- Two of these, back to back, grip a cylinder's rod when the air fails, one for each direction. The idle one must not jam the other.
- Datum: where the rod's axis crosses that of the tube round the shoes. Each shoe lies on its own side of the tube's mid-plane.
- Rod: 19.99, hard chromed. Load 1,400 N along it; friction may fall to 0.10.
- Heel support: round socket 21 across, 27.5 to 30.5 from the rod; its mouth widens to 29.5 across at 21 from the rod.
- Opposite end: a hollow cone, 35° a side, closes the shoes. Its mouth is then 29.6 across, 18.5 from the rod.
- Spring between the shoes, 13 across, 20 from the rod on the cone's side; 35 to 45 N.
- Tube inside: 32 across on the cone's side, 33 from 15 before the rod onward.
- 12,000 a year.

A spring of 35 N can't clamp 1,400 N, so the load must do it. It bears on the heel, 29 from the rod, and tilts the shoe until two lands jam. Their outer edges are 3.4 apart, so the shoe locks from a friction of 3.4 / (2 x 29) = 0.06. Each land then takes at least 11.9 kN, hence 42CrMo4 at 48 HRC.

Three bores shape the eye. A straight one of 20.06 clears the rod when shut. One of 19.95, tilted 4°, makes the lands lie flat under full load. One of 19.48 at 10° eases their outer edges.

The heel is part of a 20.96 ball, so it rocks in the socket. A 0.6 step on its inner face gives the idle shoe room to ride along. The toe has a 3 mm radius for the cone, and a pocket 6.8 deep holds the spring. This shape is investment cast, with heel, straight bore and lands ground after hardening.

The part in build123d (millimetres):

```python
"""Lock shoe. Bored to clear the rod when shut and to fit it under load; a third bore eases the lands' outer edges."""

from math import radians, sqrt, tan
from build123d import *

ROD = 20
SQUARE = 65
HALF = SQUARE / 2
FREE, GRIP, SPREAD = 0.2, 4, 7  # degrees open: held shut by the cone, under full load, worn out
SHOE_T, LAND_Z, FREE_BORE, RELIEF_BORE, RELIEF_TILT = 11, 3.75, 20.06, 19.48, 10
SOCKET_D = 21
SOCKET_END = 30.5
HEEL_D, HEEL_Y, HEEL_FROM, HEEL_TO = SOCKET_D - 0.04, 29, 26.5, 29.5  # a zone of a ball
HEEL_STEP_Y, HEEL_STEP = 24, 0.6  # lets the idle shoe ride with the rod, so that the two never jam each other
TOE_Y, TOE_Z, TOE_R, TOE_ARC, EYE_D, EYE_HALF = -30, 5, 3, 60, 34, 12.5
SHOE_BACK = [(31.4, -HALF), (31.4, -14), (32.6, -10), (32.6, HALF)]  # clears the tube when fully spread
SPRING_Y, SPRING_SEAT_D, SPRING_SEAT_L, ROOT_R = -20, 13.5, 6.8, 0.5
PIVOT_Z = LAND_Z + HEEL_Y * tan(radians(GRIP / 2))
FREED, WORN = [Pos(0, HEEL_Y, PIVOT_Z) * Rot(-a, 0, 0) * Pos(0, -HEEL_Y, -PIVOT_Z) for a in (FREE, SPREAD)]
ROD_D = ROD - 0.05
STAND = (Align.CENTER, Align.CENTER, Align.MIN)


def heel_d(y):
    """The diameter of the heel's ball at y."""
    return sqrt(HEEL_D ** 2 - 4 * (y - HEEL_Y) ** 2)


HEEL_END = [(2 * PIVOT_Z, SOCKET_END), (heel_d(HEEL_TO), HEEL_TO)]
HEEL_NECK = [(heel_d(HEEL_FROM), HEEL_FROM), (heel_d(HEEL_FROM), HEEL_FROM - 1), (EYE_D, EYE_HALF)]


def section(profile):
    """The face inside a closed profile, to revolve about z."""
    with BuildSketch(Plane.XZ) as face:
        with BuildLine():
            Polyline([(d / 2, z) for d, z in profile], close=True)
        make_face()
    return face.sketch


def to_axis(profile):
    """The face between a profile and the axis."""
    return section([(0, profile[0][1]), *profile, (0, profile[-1][1])])


def shoe_body(heel_stock=0, face_stock=0):
    """Half a spindle with a round toe and a ball for a heel, flat on its back."""
    def grown(profile):
        return [(d / 2 + heel_stock, y + heel_stock) for d, y in profile]

    with BuildPart() as body:
        with BuildSketch():
            with BuildLine():
                toe = JernArc((TOE_Z, TOE_Y), (1, 0), TOE_R, TOE_ARC)
                back = Polyline(toe @ 1, (EYE_D / 2, -EYE_HALF), *grown(HEEL_NECK[::-1]))
                end = Polyline(toe @ 0, (0, TOE_Y), (0, SOCKET_END + heel_stock), *grown(HEEL_END))
                RadiusArc(end @ 1, back @ 1, HEEL_D / 2)
            make_face()
        revolve(axis=Axis.Y)
        revolve(WORN.inverse() * Rot(-90, 0, 90) * to_axis(SHOE_BACK), Axis.Y.located(WORN.inverse()), mode=Mode.INTERSECT)
        with Locations((0, 0, -face_stock)):
            Box(SQUARE, SQUARE, SHOE_T + face_stock, align=STAND, mode=Mode.INTERSECT)
    return body.part


with BuildPart() as shoe:
    add(shoe_body())
    Hole(FREE_BORE / 2)
    for d, tilt in (ROD_D, GRIP), (RELIEF_BORE, RELIEF_TILT):
        with Locations(Pos(0, 0, LAND_Z) * Rot(tilt, 0, 0)):
            Hole(d / 2)
    with BuildPart(mode=Mode.SUBTRACT) as recesses:
        with Locations((0, SPRING_Y)):
            Cylinder(SPRING_SEAT_D / 2, 2 * SPRING_SEAT_L)
        with Locations((0, HEEL_STEP_Y + HALF / 2)):
            Box(SQUARE, HALF, 2 * HEEL_STEP)
        fillet(recesses.edges().filter_by(Axis.Z, reverse=True), ROOT_R)

result = shoe.part
```
